- Seals the hand-emptying door of a robot vacuum's dust container; it stays on the door.
- Datum: centre of the opening, which is 66 × 38 mm.
- Seat: a flat ledge 4 mm wide round the opening, 1.5 mm below the shut door.
- Hinge: along one short side; its trough begins 4.4 mm from the opening's edge.
- Catch: a hook on the door goes down inside the opening, 0.3 mm from the opposite short side.
- Pressure: up to 20 kPa of suction inside, which draws the door shut.
- Fine dust; the door is opened by hand every few weeks.
- 150,000 a year.

The gap is 1.5 mm when the door is shut, so I choose foam 2 mm thick. It is squeezed by 0.5 mm, a quarter of its thickness, which takes up a slightly bowed door without much load on the catch. Suction then helps the seal.

The ring measures 73 × 45 mm outside and 66.4 × 38.4 inside. Its band is 3.3 mm wide and stays on the ledge all round: 0.5 mm short of the ledge's outer edge, and 0.2 mm back from the opening. That keeps it clear of the hinge's trough and of the hook.

A flat ring of one thickness needs no mould. It is cut from foam sheet with a steel-rule die and glued to the door.

CAD program (CadQuery, mm):

```python
"""Door gasket. The centre of the opening lies at x = -9.5, y = -84; z runs up from the ring's underside to the door."""

import cadquery as cq

HATCH = (-42.5, 23.5, -103.0, -65.0)
DOOR_GASKET_T = 2.0


DOOR_SEAT = 4.0


def hatch_block(grow):
    x0, x1, y0, y1 = HATCH
    return (
        cq.Workplane("XY")
        .center((x0 + x1) / 2, (y0 + y1) / 2)
        .rect(x1 - x0 + 2 * grow, y1 - y0 + 2 * grow)
        .extrude(DOOR_GASKET_T)
        .edges("|Z")
        .fillet(2)
    )


gasket = hatch_block(DOOR_SEAT - 0.5).cut(hatch_block(0.2))

result = gasket
```
